- Fixed to the back of the left door, it covers the gap between two cabinet doors. The right door shuts against it and its latch bolt catches behind it.
- Datum: the middle of the 3 mm gap, and the plane of both doors' backs.
- Left door: 1549 high. Its 1 mm liner starts 3.5 left of the datum, over a skin return that spans 1.5 to 29.5 left. A catch bracket begins 35 left. Liner and return share five 4.3 mm rivet holes, 19.5 left of the datum and evenly spaced from 71 to 1478 above the door's foot.
- Latch bolt: 10 high, its catching face 3.6 behind the doors' backs. Its nose stands 4.5 right of the datum when out and 14.5 right when drawn.
- Foam seals cover the first 8.5 mm of the doors' backs at head and foot.
- Allow a 100 N pull on the locked right door, all of it at the bolt.
- One per cabinet, 400 a year; indoors, dry, wiped with mild detergent.

The bolt sets both the width and the thickness. The strip reaches 12 mm right of the gap's middle, so the bolt holds behind 7.5 mm of it and clears its edge by 2.5 mm when drawn. On the other side it reaches 32 mm, which covers the rivet line and stays 3 mm off the catch bracket.

For strength I put the 100 N at the free edge, 15.5 mm from the liner's support, and count only the bolt's 10 mm height. In 3 mm sheet that gives 100 × 15.5 / 15 = 103 MPa, and DC01 may yield at 140. In 2 mm it would be 232 MPa. The 3 mm also leaves 0.6 mm of play in front of the bolt.

The strip is 1518 mm long, ending 7 mm clear of the seals at each end. Five rivets pass through the liner into the skin's return. It is a flat laser-cut part, powder coated.

CAD program (CadQuery, mm):

```python
"""Meeting strip. The right door shuts on it, and the latch bolt catches behind it."""

import cadquery as cq

WIDTH = 900
HEIGHT = 1800
HALF = WIDTH / 2
THICK = 3
PLINTH = 85
HEADER = 160
SOFFIT = HEIGHT - HEADER
RIVET_HOLE = 4.3
GAP = 3
DOOR_Z = PLINTH + 2.5
DOOR_TOP = SOFFIT - 3.5
DOOR_H = DOOR_TOP - DOOR_Z
CAP_RIVET_Z = 71
EDGE_RIVETS_X = (19.5, HALF - 14)
EDGE_RIVETS_Z = [CAP_RIVET_Z + k * (DOOR_H - 2 * CAP_RIVET_Z) / 4 for k in range(5)]
STRIP_X = (-32, 12)  # the left door's meeting strip
REBATE = 12.5  # the doors lap floor and partition by this

strip = (
    cq.Workplane("XZ", origin=(sum(STRIP_X) / 2, 0, DOOR_H / 2))
    .rect(STRIP_X[1] - STRIP_X[0], DOOR_H - 2 * (REBATE + GAP))
    .extrude(-THICK)
    .edges("|Y")
    .fillet(4)
)

holes = (
    cq.Workplane("XZ")
    .pushPoints([(-EDGE_RIVETS_X[0], z) for z in EDGE_RIVETS_Z])
    .circle(RIVET_HOLE / 2)
    .extrude(THICK, both=True)
)

result = strip.cut(holes)
```
